A sliding floor extends a work platform at both ends, and I need the cross-beam that carries it. There are five at each end, or 4,000 a year.

The beams are welded between two side members with inner faces 1,575.5 mm apart, and their undersides are level with the side members' lower edges. That level passes 7 mm above a fixed floor when the extension slides in. The step from the fixed floor up to the sliding one must stay under 45 mm.

The sliding floor is 4.76 mm aluminium plate, held by 6.4 mm blind rivets at mid-width and 715 mm to each side. Plates may meet over any beam, each riveted 12 mm from the beam's centre line. Allow 1,200 N at the middle of one beam.

The step limits the height: 45 less the 7 mm gap and the 4.76 mm plate leaves about 33 mm. A tube of 50.8 × 25.4 mm with a 3.175 mm wall, laid flat, makes the step 37 mm.

Its width lets two plates share a beam. The rivet rows lie 12 mm either side of the centre line, inside the flat of the top wall. Every beam has all six 6.5 mm holes, in that wall only, so one part fits every place.

With 1,200 N at mid-length and no help from the welded ends, the moment is 473 Nm. At the weakest section, through the middle rivet holes, that gives about 190 MPa, which is why it is S355. It would also sag about 12 mm, the price of a low step. That is more than the 7 mm gap, so a loaded beam can come down on the fixed floor below it. It may rest there, but the sliding floor must be empty whenever it is moved.

The tube is sawn, drilled and painted.

The part in CadQuery (millimetres):

```python
"""Bearer."""

import cadquery as cq

W3 = 3.175
W5 = 4.763
TRAY = (50.8, 25.4, W3)
KERB = (44.45, 133.35, W5)
FLOOR_X = 775
RIVET_X = FLOOR_X - 60
RIVET_Y = 12
RIVET = 6.5
EXT_X = 810

width, height, wall = TRAY
length = 2 * EXT_X - KERB[0]

bore = (
    cq.Workplane("XY")
    .box(width - 2 * wall, length, height - 2 * wall)
    .edges("|Y")
    .fillet(wall)
)

# holes in the upper wall
rivets = (
    cq.Workplane("XY")
    .rarray(2 * RIVET_Y, RIVET_X, 2, 3)
    .circle(RIVET / 2)
    .extrude(height)
)

result = (
    cq.Workplane("XY")
    .box(width, length, height)
    .edges("|Y")
    .fillet(2 * wall)
    .cut(bore)
    .cut(rivets)
)
```
